The back of a flat-pack chest comes in two halves that meet on the centre line. We need a part that joins the meeting edges, keeps them in one plane and hides the gap.

The halves are 3 mm thick and stand 2 mm apart. The joint is open to the part from the upper face of the chest's bottom board up to the lower edge of a cross rail, 605 mm higher. Above and below that, boards lie tight against the front of the back, so nothing may stand forward there. In between, the nearest drawer is 22 mm in front of the back.

The buyer slides the part sideways onto the first half, then pushes the second half up into it from below. It carries no load beyond keeping thin panels from bowing. It is seen only from behind and when a drawer is out. Dry indoor use, 5,000 a year.

An H-section does all of this with one constant profile, so I extrude it in PVC and saw it to length. That takes about 3 km a year.

The slots are 3.4 mm wide, 0.4 more than the panels, so that the second half slides up without jamming. The web is 1.2 mm and stands in the 2 mm gap with 0.4 mm free on each side. The flanges are 16 mm wide and cover 7 mm of each panel. They are 1.2 mm thick like the web, so the section cools evenly.

The strip is 5.8 mm thick overall and stands 1.4 mm proud of the panels, far from the drawers. Because it does stand proud, it has to end below the cross rail: at 604.2 mm it leaves 0.8 mm there.

The model, in FreeCAD:

```python
"""Back strip."""

import FreeCAD as App
import Part
from FreeCAD import Vector

TOP_Z = 874
FLOOR_GAP = 153
BOARD = 18
BACK_T = 3
INNER_LOW, INNER_HIGH = FLOOR_GAP + BOARD, TOP_Z - BOARD
SIDE_H = INNER_HIGH - INNER_LOW
RAIL_H = 80
STRIP_W, STRIP_WALL, STRIP_PLAY, STRIP_L = 16, 1.2, 0.4, SIDE_H - RAIL_H - 0.8

slot = BACK_T + STRIP_PLAY
slot_depth = (STRIP_W - STRIP_WALL) / 2
slot_x = (STRIP_W + STRIP_WALL) / 4

slots = [
    Part.makeBox(slot_depth, slot, STRIP_L, Vector(x - slot_depth / 2, -slot / 2, 0))
    for x in (-slot_x, slot_x)
]
strip_t = slot + 2 * STRIP_WALL
strip = Part.makeBox(
    STRIP_W, strip_t, STRIP_L, Vector(-STRIP_W / 2, -strip_t / 2, 0)
).cut(slots)

result = strip
Part.show(result)
```
